A bucket that breaks loose in a centrifuge strikes the steel guard ring with 5.8 kJ. The steel wall in front of the ring carries the lid's lock. A part is needed that ties the two together, so that the wall and its lock stay with the ring.

Heights are from the bench, and distances forward from the rotor's axis.

- The ring's outside has a radius of 256 mm, from 22 to 360 mm high.
- The wall is 4 mm thick, with its rear face at 289 mm. It has a slot 30.3 mm wide and 4.3 mm high, centred on the axis at a height of 285 mm.
- The lock's sliding bar passes between ring and wall, at 272 to 276 mm. Within 120 mm of the middle, its underside is 303 mm high.
- We build 1,500 machines a year.

Ring and wall are only 33 mm apart at the middle, so a flat plate between them is enough. It is laser-cut from 4 mm S235, which welds to both, and zinc plated with them.

One edge is cut to the ring's 256 mm radius, so it meets the ring along the whole weld. The other edge lies on the wall, and a 30 mm tab in the wall's slot sets height and middle before welding. The tab is 3.5 mm long and stays within the wall's 4 mm.

The plate is 120 mm wide. Its section begins to yield at 120 × 4 × 235 = 113 kN. Its longest free edge is 40 mm, ten times the thickness, so it is also stiff when pushed. Lying flat at 283 to 287 mm, it passes 16 mm under the lock's bar.

The model, in OpenSCAD:

```openscad
// Stay. z = 0 is its underside, 283 mm above the bench.
// The rotor's axis is x = y = 0, and the front is toward -y.

$fn = 720;

PLATE = 4;
ARMOUR = 10;
TAB = [30, 3.5];
STAY_W = 120;
WALL_Y = -289;  // rear face of the front wall
RING_R = 246;

// The corners of a tab under an edge.
function tab(middle, edge) =
    let (left = middle - TAB[0] / 2, right = middle + TAB[0] / 2)
    [[left, edge], [left, edge - TAB[1]], [right, edge - TAB[1]], [right, edge]];

module stay() {
    linear_extrude(PLATE)
        difference() {
            polygon(concat(tab(0, WALL_Y), [
                [STAY_W / 2, WALL_Y],
                [STAY_W / 2, -RING_R],
                [-STAY_W / 2, -RING_R],
                [-STAY_W / 2, WALL_Y]
            ]));
            circle(RING_R + ARMOUR);
        }
}

stay();
```
